Four pulleys a year guide the cords that pull a robot's slides. Each turns freely on a fixed stainless rod.

- The rod is 8 mm across.
- The cord is braided polyethylene, 1.2 mm thick, and wraps 115 to 145° round the pulley.
- It moves at 125 mm/s for less than 2 s at a time. Its pull is usually tens of newtons, but a stalled winch can reach 290 N.
- A fixed rim, 14.4 mm from the rod's axis, stands over the pulley to keep the cord in. The pulley must turn inside it, with a gap that the cord can't enter.
- Along the rod, at least 7.3 mm is free between the faces on either side.
- Indoor dust, and no greasing.

Short, slow moves don't call for a ball bearing. Acetal runs dry on stainless steel, so the pulley is its own bearing and needs no grease. It is turned from bar in one piece.

The bore is 8.2 mm, for free running on the 8 mm rod. In a stall at the widest wrap, the cord loads the rod with 2 × 290 × sin 72° = 550 N. Over 8 × 7 mm that is about 10 MPa, which acetal bears for a moment.

The outside is 28 mm, which leaves 0.4 under the fixed rim, a third of the cord's thickness. The groove is 3 mm wide and 2 deep, so the 1.2 mm cord lies wholly below the edges. A width of 7 mm leaves 0.3 of side play. Small chamfers break the edges.

The model, in FreeCAD:

```python
"""Cord pulley."""

import FreeCAD as App
import Part
from FreeCAD import Vector

EDGE = 0.3
ROD_BORE = 8.2
PULLEY_D, PULLEY_W, PULLEY_ROOT, PULLEY_GROOVE = 28, 7, 24, 3


def steps(*lands, edge=EDGE):
    """The outer line (r, z) of a turned piece from its lands (diameter, end), starting at z = 0; outer corners are chamfered."""
    line, start = [], 0
    for k, (d, end) in enumerate(lands):
        rises, falls = k == 0 or lands[k - 1][0] < d, k == len(lands) - 1 or lands[k + 1][0] < d
        cut = edge if end - start > 2.5 * edge else 0
        line += [(d / 2 - cut, start), (d / 2, start + cut)] if rises and cut else [(d / 2, start)]
        line += [(d / 2, end - cut), (d / 2 - cut, end)] if falls and cut else [(d / 2, end)]
        start = end
    return line


def turned(line, bore=0, lead=EDGE):
    """The half section of a turned piece, ready to revolve about z; its bore has a lead-in at both ends."""
    r, end = bore / 2, line[-1][1]
    cut = lead if bore and min(line[0][0], line[-1][0]) - r > lead + EDGE else 0
    inner = [(r + cut, end), (r, end - cut), (r, cut), (r + cut, 0)] if cut else [(r, end), (r, 0)]
    points = [Vector(x, 0, z) for x, z in [*line, *inner]]
    return Part.Face(Part.makePolygon(points + points[:1]))


PULLEY_LINE = steps((PULLEY_D, (PULLEY_W - PULLEY_GROOVE) / 2), (PULLEY_ROOT, (PULLEY_W + PULLEY_GROOVE) / 2), (PULLEY_D, PULLEY_W))
line = PULLEY_LINE
bore = ROD_BORE

result = turned(line, bore).revolve(Vector(0, 0, 0), Vector(0, 0, 1), 360)
Part.show(result)
```
